Two thin insulated wires feed the LED of a microscope lamp with 0.7 A at about 3 V. They pass through an aluminium heat sink, and we need something between them and the metal, both in the hole and where they turn sideways on leaving it.

The hole is 5.1 mm across and 28 mm long. At the lamp's end it opens at 45° to 6.6 mm. After assembly a soft pad under the lamp board lies flat on that end; the pad has a 5 mm hole for the wires, in line with yours. The far end is open, with a plain edge, and the wires bend there toward a cable tie.

Side by side the wires measure about 2 mm. They are drawn through after your part is in place, and a pull on them must not bring it out. The LED gives the sink about 0.7 x 3.2 = 2.2 W at most, in a room of up to 35 °C. One per machine, 120 a year.

The wires need a smooth insulating sleeve that can't leave the hole. PTFE tube does this: it is slippery, so the wires draw through easily, and it isn't troubled by a sink that takes about 2 W.

I cut standard tube, 5 mm outside and 3.5 mm inside, to 32 mm. It slides into the 5.1 mm hole, and its bore leaves room round a 2 mm pair of wires. 28 mm of the length lies in the metal. The other 4 mm stand out at the open end, so the wires bend over plastic and never touch the hole's edge.

At the lamp's end the tube is flared to 6.6 mm with a warm cone, after it has been pushed into the sink. The flare fills the countersink and ends flush, so the pad still lies flat. A pull toward the open end draws the flare into its seat. The other way, the pad's 5 mm hole is too small to let it pass. No glue is needed.

The model, in FreeCAD:

```python
"""Wire liner. Keeps the lamp's wires off the heat sink's metal and edge. Its end is flared into a countersink, which the lamp board shuts."""

import FreeCAD as App
import Part
from FreeCAD import Vector

TUBE_SPIGOT = 6
SINK_L = 22
LINER_D = 5
LINER_BORE = 3.5
LINER_FLARE = 6.6
LINER_OUT = 4


def turned(corners):
    """A profile of (diameter, z) revolved about z."""
    points = [Vector(d / 2, 0, z) for d, z in corners]
    profile = Part.Face(Part.makePolygon(points + points[:1]))
    return profile.revolve(Vector(0, 0, 0), Vector(0, 0, 1), 360)


length, flare = TUBE_SPIGOT + SINK_L + LINER_OUT, (LINER_FLARE - LINER_D) / 2
liner = turned([(LINER_BORE, length), (LINER_BORE, flare), (LINER_BORE + 2 * flare, 0), (LINER_FLARE, 0), (LINER_D, flare), (LINER_D, length)])

result = liner
Part.show(result)
```
